- A cover for the service opening in a robot's round turret, behind which a motor lies.
- Turret wall: outside radius 79 mm, 4 mm thick. Heights below are from the opening's centre.
- Opening: 58 x 58 mm. Round it a recess, 62.7 mm wide, from -33.35 to +30.35, with its floor on radius 76.6. A tab-shaped part of the recess, 36.7 mm wide, goes up to +37.35.
- Inside, a rib stands on each side of the opening. Their facing sides are 58 mm apart; they end 60 mm from the turret's axis and reach up to +11.
- The motor's back is 38 mm from the axis.
- Must close by hand without tools and come off when prised with a thin blade, many times over.
- No load; the motor warms the air inside. 60 a year.

Since it has to open without screws, the hatch snaps behind the two ribs. The skin follows the turret's 79 mm radius, is 2.4 mm thick to lie flush, and has 0.35 mm of play all round.

Two arms, 1.3 mm thick and 16 mm high, reach in beside the ribs. Their catches overlap the ribs' ends sideways by 0.7 mm. With about 12 mm from root to catch, snapping in strains the arm by 1.5 x 1.3 x 0.7 / 12² = 0.9%, which PETG takes repeatedly. Sloped fronts guide the catches in. Sloped backs let them go when the hatch is prised. They stand at 45° to the pull, which locks only at a friction of 1; at 66° they would lock at 0.45, which printed PETG can reach. They run from 0.25 mm before the ribs' ends at the arm's face to 0.75 mm behind them at the crest. The skin's edge lies on the recess's floor with a gap of only 0.35 mm, where a blade finds nothing to get under. So one side edge has a notch 5 mm deep, from +14 to +22, which leaves the blade a way 3 mm wide into the opening, above the rib. The arms end 55 mm from the axis, 17 mm short of the motor.

It is printed standing on edge. The arms then bend along their layers; printed flat, they would bend across them and could split. With the hatch on its lower edge, the arms start 25 mm above the bed and need support, as does the 5 mm overhang above the notch.

The part in build123d (millimetres):

```python
"""Hatch. Z is the turret's axis, and the hatch lies on its -Y side; the opening's centre is at Z = 97."""

import functools
import math
from build123d import *

CENTRE = [(0, 0)]
FOOT_H = 11
PLATE_T = 6.35
PLATE_TOP = FOOT_H + PLATE_T
RING_T = 8.5
RING_LIFT = 5.5
RING_Z = PLATE_TOP + RING_LIFT
RING_TOP = RING_Z + RING_T
TURRET_R = 79
SEAM_Z = 149
HATCH_W, HATCH_Z, HATCH_TAB, HATCH_T, HATCH_OPEN, HATCH_CATCH = 62, (64, 127), (36, 134), 2.4, 58, -60
HATCH_ARMS_Z = (89, 105)
NOTCH_DEPTH, NOTCH_Z = 5, (111, 119)
X, Y, Z = Vector(1, 0, 0), Vector(0, 1, 0), Vector(0, 0, 1)
ON_FLOOR = (Align.CENTER, Align.CENTER, Align.MIN)


def station(axis, at):
    """The sketch plane square to an axis: (y, z) along X, (x, z) along Y, (x, y) along Z."""
    return Plane.YZ.offset(at) if axis is X else Plane.XZ.offset(-at) if axis is Y else Plane.XY.offset(at)


def run(sketch, axis, start, end, mode=Mode.ADD):
    extrude(sketch, amount=abs(end - start), dir=axis * math.copysign(1, end - start), mode=mode)


def bore(axis, d, start, end, at=CENTRE, lead=0, mode=Mode.SUBTRACT):
    """Round holes from start to end, with a lead-in chamfer at the start."""
    with BuildSketch(station(axis, start)) as mouths:
        with Locations(*at):
            Circle(d / 2)
    run(mouths.sketch, axis, start, end, mode)
    if lead:
        inward = axis * math.copysign(1, end - start)
        with Locations(*[Plane(station(axis, start).from_local_coords(p), z_dir=inward) for p in at]):
            Cone(d / 2 + lead, d / 2, lead, align=ON_FLOOR, mode=Mode.SUBTRACT)


@functools.cache
def hatch_skin(play, beyond=0):
    """The hatch's curved plate, grown by play."""
    with BuildPart() as skin:
        with BuildSketch(station(Y, -TURRET_R - 2)) as outline:
            with Locations((0, sum(HATCH_Z) / 2)):
                RectangleRounded(HATCH_W + 2 * play, HATCH_Z[1] - HATCH_Z[0] + 2 * play, 6 + play)
            with Locations((0, HATCH_TAB[1] - 8)):
                RectangleRounded(HATCH_TAB[0] + 2 * play, 16 + 2 * play, 3 + play)
        extrude(amount=-20)
        bore(Z, 2 * (TURRET_R + beyond), RING_TOP, SEAM_Z, mode=Mode.INTERSECT)
        bore(Z, 2 * (TURRET_R - HATCH_T), RING_TOP, SEAM_Z)
    return skin.part


edge, (low, high) = HATCH_OPEN / 2, HATCH_ARMS_Z
with BuildPart() as hatch:
    add(hatch_skin(0))
    with Locations((HATCH_W / 2, -TURRET_R, sum(NOTCH_Z) / 2)):  # notch in a side edge, a blade's way into the opening
        Box(2 * NOTCH_DEPTH, 40, NOTCH_Z[1] - NOTCH_Z[0], mode=Mode.SUBTRACT)
    with BuildSketch(Plane.XY.offset(low)):  # snap arms; their catches overlap the ribs by 0.7, with backs at 45 degrees to the pull
        Polygon((edge - 1.6, -72.4), (edge - 0.3, -72), (edge - 0.3, HATCH_CATCH - 0.25), (edge + 0.7, HATCH_CATCH + 0.75), (edge + 0.7, HATCH_CATCH + 1.2),
                (edge - 0.7, HATCH_CATCH + 5), (edge - 1.6, HATCH_CATCH + 5), align=None)
        mirror(about=Plane.YZ)
    extrude(amount=high - low)

result = hatch.part
```
